- Backbone of a robotic hand: ties fingers, thumb and controller to the wrist. 800 a year, indoors.
- Datum: centre of the arm's face; x to the thumb, y to the back, z to the fingertips (mm).
- Knuckles (x, z), all y 0: 29.5, 116.5; 9.5, 116.5; −10.5, 116; −30, 112.5. Fanned +2, 0, −3, −6°.
- Below each knuckle: finger base 10.1 wide, front at y −4.7, screws 23 and 29.5 down, 3 mm dowel 34.5 down; actuator 13.6 square; its 3 mm wide eye 69.3 down, y 5.5. These units slide in from above.
- Thumb base: seat y −4, z 23.2 to 43.2; M3 at x 27.5, z 27.8 and 38.4.
- Swing actuator's eye: −29.3, 9, 33.1. Its 13.6 mm square body runs through the frame to the thumb's crank, at 23.9, −13.9, 33.1 with the thumb swung out.
- Wrist: face z 12, four M3 at x ±7, y −3 and 7.5; two 2.5 mm dowels at x 0, same y.
- Controller board: underside at y 16.5; M2 at (x, z) 19, 86; −18.1, 86; 1.4, 45.5.
- Load: 1.4 kN pushing any knuckle from its eye.
- Covers leave 78 mm of width from z 70 up, narrowing to about 50 at z 12. Their 2.2 mm screws pass through at (x, z) 19, 94.5; −18.7, 94.5; 18.3, 46.8; −14.9, 44.5; ±20.5, 20.2. M1.6 enter each side at y 0.5, z 46 and 73.

Every finger's thrust closes through this piece, so it is one block of 7075-T6, milled and anodised. At 800 a year a casting tool wouldn't pay, and a cast alloy would be weaker.

Apart from the board's posts, the frame is 18.5 mm thick, from y −7 to 11.5. Four bays 14.2 mm wide open to the back and the top, which lets the actuators slide in with 0.3 mm a side. The thrust runs about 10 mm behind the middle of the 5.3 mm floor and bends it. The walls between the bays therefore keep the full thickness, although the fanned fingers narrow them to about 2 mm at the wrist end.

Under each finger base the floor drops to 2.3 mm, with a dowel hole to take the thrust, so the two screws only hold the base down against tipping. The fingers' eyes sit on a shelf at y 4, which leaves 11 mm of metal for their pins. A 3 mm deep recess holds the thumb base against twisting. Bay corners of 2.2 mm radius suit a 4 mm cutter; the swing actuator's bay, with 1.6 mm corners, and the 3.1 mm fork for its eye need a 3 mm one.

CAD program (FreeCAD, mm):

```python
"""Palm frame."""

import math
import FreeCAD as App
import Part
from FreeCAD import Vector

RUN = 0.03  # play of a pin or rod in its bore
TIGHT = 0.01  # of a press fit, and the play of a ground pin that doesn't turn
SIDE_PLAY = 0.1  # between the layers of a joint
CLEAR = {1.6: 1.8, 2: 2.2, 2.2: 2.4, 2.5: 2.7, 3: 3.4}  # clearance holes
SUNK_HEAD = {1.6: 3, 2: 4.48, 2.5: 5.6, 3: 5.6}  # countersunk heads: ISO 14581 for M1.6 and M3, ISO 10642 for M2 and M2.5
FOOT_Z = 12
FOOT_SCREWS = [(x, y) for x in (-7, 7) for y in (-3, 7.5)]
FOOT_DOWELS = [(0, -3), (0, 7.5)]
SIDE_SCREW_Y = 0.5
SIDE_SCREWS = [(46, 38.6), (73, 40.6)]  # z, half width over the heads
SHELL_BOSSES = [(19, 94.5), (-18.7, 94.5), (18.3, 46.8), (-14.9, 44.5)]
WRIST_BOSSES = [(20.5, 20.2), (-20.5, 20.2)]
FRAME_FRONT, FRAME_LEDGE, FRAME_FLOOR, FRAME_SHELF, FRAME_BACK, FRAME_POSTS = -7, -4, -1.7, 4, 11.5, 16.5  # levels in y
FRAME_TOP, BAY_TOP, EAR_TOP = 98, 40.4, 40.1
FRAME_SIDE = [(22.5, FOOT_Z, 1), (25.5, 17), (31, 23, 6), (33.2, 31), (35.3, 42), (36.4, 51), (38, 62), (38.6, 70), (38.6, FRAME_TOP, 2)]
FRAME_FACE = [(21.5, FOOT_Z - 2), (29.5, 23), (32.5, 41), (33.5, 62), (35.3, 70), (35.3, FRAME_TOP + 2)]
FRAME_WINDOW = [(-16, 17.5, 3), (16, 17.5, 3), (16, 25.8), (22.6, 25.8, 3), (22.6, BAY_TOP, 3), (-16, BAY_TOP, 3)]
SWING_BAY = [(-27.2, 25.8, 1.6), (0, 25.8), (0, BAY_TOP), (-27.2, BAY_TOP, 1.6)]
BAY_W, EYE_BAY_W, EYE_NOTCH_TOP = 14.2, 9, 56
BOARD_POSTS, POST_D = [(19, 86), (-18.1, 86), (1.4, 45.5)], 3.9
BOARD_RESTS, REST_D = [(18.5, 56), (-15.5, 54), (-16.3, 66)], 2.2  # behind the board's sockets
COVER_SCREW_Y, COVER_SCREW_BORE = -3, 4.5  # heads of the covers' screws
CAP_SCREW_Y, CAP_SCREW_BORE = -1, 6  # heads of the thumb base's screws
FOOT_DEPTH, POST_DEPTH, SIDE_SCREW_DEPTH = 6, 5, 6
BALL_W = 3
EYE_BORE = 3
EYE_SHANK = 9.8
EYE_THREAD = 2.5
EYE_PIN_L = 13.9
EYE_SEAT, EYE_TAPPED = EYE_SHANK + 1, EYE_PIN_L + 0.6
FINGERS = {"index": (29.5, 116.5, 2, 0), "middle": (9.5, 116.5, 0, 55), "ring": (-10.5, 116, -3, 75), "little": (-30, 112.5, -6, 84.5)}  # knuckle x, z, splay, bend
FINGER_EYE = (5.5, -69.3)  # the actuator's rear eye
PIN_D = 2.5
PIN_SEAT = PIN_D - 2 * TIGHT
FORK_W = 10.1
BASE_FRONT = -4.7
BASE_END = -37.5
BASE_SCREWS = (-23, -29.5)
BASE_DOWEL_Z = -34.5
BASE_DOWEL_D = 3
BRACKET_Z = 33.1
BRACKET_H = 12.4
SWING_WASHER, WAVE_GAP = (3.2, 7, 0.5), 0.7
SWING_EYE = (-29.3, 9)
BASE_LUG_T = 3.2
THUMB_BASE_SCREWS = [(27.5, 27.8), (27.5, 38.4)]


def turned(point, angle, shift=(0, 0)):
    c, s = math.cos(math.radians(angle)), math.sin(math.radians(angle))
    return (point[0] * c - point[1] * s + shift[0], point[0] * s + point[1] * c + shift[1])


def rounded(corners, y):
    """A face at y through corners (x, z) or (x, z, radius)."""
    points, ends, edges = [Vector(c[0], y, c[1]) for c in corners], [], []
    for k, corner in enumerate(corners):
        tip = points[k]
        if len(corner) == 2:
            ends.append((tip, None, tip))
            continue
        come, go = (tip - points[k - 1]).normalize(), (points[(k + 1) % len(points)] - tip).normalize()
        half_bend = come.getAngle(go) / 2
        leg = corner[2] * math.tan(half_bend)
        middle = tip + (go - come).normalize() * (corner[2] * (1 / math.cos(half_bend) - 1))
        ends.append((tip - come * leg, middle, tip + go * leg))
    for k, (start, middle, end) in enumerate(ends):
        edges.append(Part.LineSegment(ends[k - 1][2], start).toShape())
        if middle is not None:
            edges.append(Part.Arc(start, middle, end).toShape())
    return Part.Face(Part.Wire(edges))


def block(corners, low, high):
    """A rounded outline from y = low to y = high."""
    return rounded(corners, low).extrude(Vector(0, high - low, 0))


def rod(x, z, radius, low, high):
    """A cylinder along y, from low to high."""
    return Part.makeCylinder(radius, high - low, Vector(x, low, z), Vector(0, 1, 0))


def mirrored(half):
    """A whole outline from its right half."""
    return half + [(-c[0], *c[1:]) for c in reversed(half)]


def sunk_hole(x, z, thread, depth):
    """A clearance hole with the countersink of that screw, from the front of the frame."""
    head, bore = SUNK_HEAD[thread] / 2, CLEAR[thread] / 2
    sink = Part.makeCone(head, bore, head - bore, Vector(x, FRAME_FRONT, z), Vector(0, 1, 0))
    return sink.fuse(rod(x, z, bore, FRAME_FRONT, FRAME_FRONT + depth))


LUG_LOW, LUG_HIGH = BRACKET_Z - BRACKET_H / 2 - SWING_WASHER[2] - BASE_LUG_T, BRACKET_Z + BRACKET_H / 2 + WAVE_GAP + BASE_LUG_T


def along_finger(finger, x, z):
    """A point of a finger's bay as (x, z) in the palm."""
    knuckle_x, knuckle_z, splay, _ = finger
    return turned((x, z), -splay, (knuckle_x, knuckle_z))


def bay(finger, width, start, radius):
    ends = [(*along_finger(finger, x, start), radius) for x in (-width / 2, width / 2)]
    return ends + [along_finger(finger, x, 0) for x in (width / 2, -width / 2)]


BASE_SCREW_SPOTS = [along_finger(f, 0, z) for f in FINGERS.values() for z in BASE_SCREWS]
BASE_DOWEL_SPOTS = [along_finger(f, 0, BASE_DOWEL_Z) for f in FINGERS.values()]
EYE_SPOTS = [along_finger(f, 0, FINGER_EYE[1]) for f in FINGERS.values()]

fingers, fork = FINGERS.values(), (BALL_W + SIDE_PLAY) / 2
# the swing actuator's eye lies in a fork, with room above it for its pin
notches = [[(-40, low), (-20, low), (-20, high), (-40, high)] for low, high in ((BRACKET_Z - fork, BRACKET_Z + fork), (EAR_TOP, EYE_NOTCH_TOP))]

frame = block(mirrored(FRAME_SIDE), FRAME_FRONT, FRAME_BACK)

# the edge steps back from the cover's round corners
ledge = Part.makeBox(100, FRAME_LEDGE - FRAME_FRONT, 220, Vector(-50, FRAME_FRONT, -110))
ledge = ledge.cut(block(mirrored(FRAME_FACE), FRAME_FRONT, FRAME_LEDGE))
frame = frame.cut(ledge)
seat = [(18.5, LUG_LOW - RUN, 2.2), (50, LUG_LOW - RUN), (50, LUG_HIGH + RUN), (18.5, LUG_HIGH + RUN, 2.2)]  # seat of the thumb base
frame = frame.cut(block(seat, FRAME_FRONT, FRAME_LEDGE)).removeSplitter()

floors = {FRAME_FRONT: [FRAME_WINDOW],
          BASE_FRONT: [SWING_BAY] + [bay(f, FORK_W + 0.06, BASE_END - 2.2, 2.2) for f in fingers],
          FRAME_FLOOR: [bay(f, BAY_W, FINGER_EYE[1] + 3, 2.2) for f in fingers],
          FRAME_SHELF: notches + [bay(f, EYE_BAY_W, FINGER_EYE[1] - 4.6, 4) for f in fingers]}
for y, pockets in floors.items():
    frame = frame.cut([block(pocket, y, FRAME_BACK) for pocket in pockets]).removeSplitter()

posts = [rod(x, z, POST_D / 2, FRAME_BACK, FRAME_POSTS) for x, z in BOARD_POSTS]
posts += [rod(x, z, REST_D / 2, FRAME_BACK, FRAME_POSTS) for x, z in BOARD_RESTS]
frame = frame.multiFuse(posts).removeSplitter()

holes = [rod(x, z, 1, FRAME_POSTS - POST_DEPTH, FRAME_POSTS) for x, z in BOARD_POSTS]
for x, z in EYE_SPOTS:
    holes.append(rod(x, z, EYE_THREAD / 2, FRAME_FRONT, FRAME_POSTS))
    holes.append(rod(x, z, EYE_BORE / 2, FRAME_SHELF - (EYE_SEAT - BALL_W), FRAME_SHELF))
for x, z in SHELL_BOSSES + WRIST_BOSSES:
    holes.append(rod(x, z, CLEAR[2.2] / 2, FRAME_FRONT, FRAME_POSTS))
    holes.append(rod(x, z, COVER_SCREW_BORE / 2, FRAME_FRONT, COVER_SCREW_Y))
for x, z in BASE_SCREW_SPOTS:
    holes.append(sunk_hole(x, z, 2.5, 3))
for x, z in BASE_DOWEL_SPOTS:
    holes.append(rod(x, z, (BASE_DOWEL_D + 2 * TIGHT) / 2, FRAME_FRONT, FRAME_POSTS))
for x, z in THUMB_BASE_SCREWS:
    holes.append(rod(x, z, CLEAR[3] / 2, FRAME_FRONT, FRAME_BACK))
    holes.append(rod(x, z, CAP_SCREW_BORE / 2, CAP_SCREW_Y, FRAME_BACK))
for x, y in FOOT_SCREWS:
    holes.append(Part.makeCylinder(1.5, FOOT_DEPTH, Vector(x, y, FOOT_Z)))
for x, y in FOOT_DOWELS:
    holes.append(Part.makeCylinder(PIN_SEAT / 2, FOOT_DEPTH, Vector(x, y, FOOT_Z)))
for radius, depth in ((EYE_BORE / 2, EYE_SEAT), (EYE_THREAD / 2, EYE_TAPPED)):
    holes.append(Part.makeCylinder(radius, depth, Vector(*SWING_EYE, EAR_TOP - depth)))
for z, half in SIDE_SCREWS:
    for way in (1, -1):
        holes.append(Part.makeCylinder(0.8, SIDE_SCREW_DEPTH, Vector(way * half, SIDE_SCREW_Y, z), Vector(-way, 0, 0)))
for hole in holes:
    frame = frame.cut(hole)

result = frame.removeSplitter()
Part.show(result)
```
